Children switch this toy on and off with a small slide switch under its back shell. The switch's own lever is small and stands only about 2 mm out of the shell, so it needs a cap.

Datum: the centre of the lever's travel, on top of the switch body.

- Lever: 4 along the travel, 3 across, 4 high. It moves 2 mm each way.
- Switch body: 12.7 along, 3.45 to each side.
- Window in the shell: 14 along, from -4.85 to +3.7 across. The shell is 1.8 thick; its inner face is about 0.6 above the datum at the -4.85 edge, its outer face about 2 above it in mid-window.
- The cap goes on by hand before the shell does, and must not come out of the closed toy, as it is a small part.
- A fingertip must find it.
- 60,000 a year.

Retention matters most, since a loose cap could be swallowed. A flat ear, 6 mm wide and 1.3 mm thick, reaches 2.15 mm under the shell past the window's edge. Once the shell is on, a straight pull brings the ear up against it, whatever the cap's grip on the lever. But the pull acts about 4.2 mm from the window's edge, so it also tips the cap, and only the lever in its socket resists that. Both a straight pull and prying it up at the side without the ear are to be tested. The ear sits beside the switch body, where there is depth for it. Its top is 0.3 above the datum, which leaves a gap of 0.3 mm under the shell's inner face at the window's edge. An ear 0.3 mm higher would be level with that face, with no gap to slide in, and could rub or jam. In its low place the ear hangs almost wholly on a strip 0.9 mm wide under the cap's edge, and joins only 0.1 mm of the cap's side, where the higher one would join 0.4 mm. That makes its root weaker, so both tests must also show that the root holds.

The cap itself is 8 x 8 mm, so over its 4 mm of travel it keeps 1 mm from each end of the 14 mm window. It is 5.1 mm high and stands about 3.3 mm proud, enough for a fingertip, with its top edges bevelled.

Its socket is 0.06 mm tighter than the lever and 3.8 mm deep. The lever's tip meets the socket's end and holds the cap 0.2 mm clear of the switch, so it does not rub. ABS, moulded in black, needs no finish and no slide.

The part in CadQuery (millimetres):

```python
"""Knob, in the middle of its travel. Z = 0 is the underside of its body, 0.2 above the datum on the switch."""

import math
import cadquery as cq

DRAFT = math.tan(math.radians(1))
GRIP = 0.06  # the socket's length and width are this much less than the lever's; it is moulded to 0.03
SWITCH_LEVER = (4, 3, 4)
KNOB = (-4, 4, -4.6, 3.4)
KNOB_H = 5.1
KNOB_GAP = 0.2
KNOB_EAR = (-3, 3, -7, -3.7)  # lies under the shell, 0.3 clear of it, and keeps the knob in


def oblong(x0, x1, y0, y1, radius, z, inset=0.0):
    """A rounded outline at a height z, set in by the inset and the draft."""
    inset += DRAFT * z
    return (
        cq.Sketch()
        .rect(x1 - x0 - 2 * inset, y1 - y0 - 2 * inset)
        .vertices()
        .fillet(radius - inset)
        .reset()
        .moved(cq.Location(cq.Vector((x0 + x1) / 2, (y0 + y1) / 2, z)))
    )


long, wide, high = SWITCH_LEVER
x0, x1, y0, y1 = KNOB_EAR

body = (
    cq.Workplane("XY")
    .placeSketch(
        oblong(*KNOB, 0.8, 0),
        oblong(*KNOB, 0.8, KNOB_H - 0.6),
        oblong(*KNOB, 0.8, KNOB_H, 0.6),
    )
    .loft(ruled=True)
)
ear = cq.Workplane("XY", origin=(x0, y0, -1.2)).box(x1 - x0, y1 - y0, 1.3, centered=False)
socket = cq.Workplane("XY").box(long - GRIP, wide - GRIP, 2 * (high - KNOB_GAP))

result = body.union(ear).cut(socket)
```
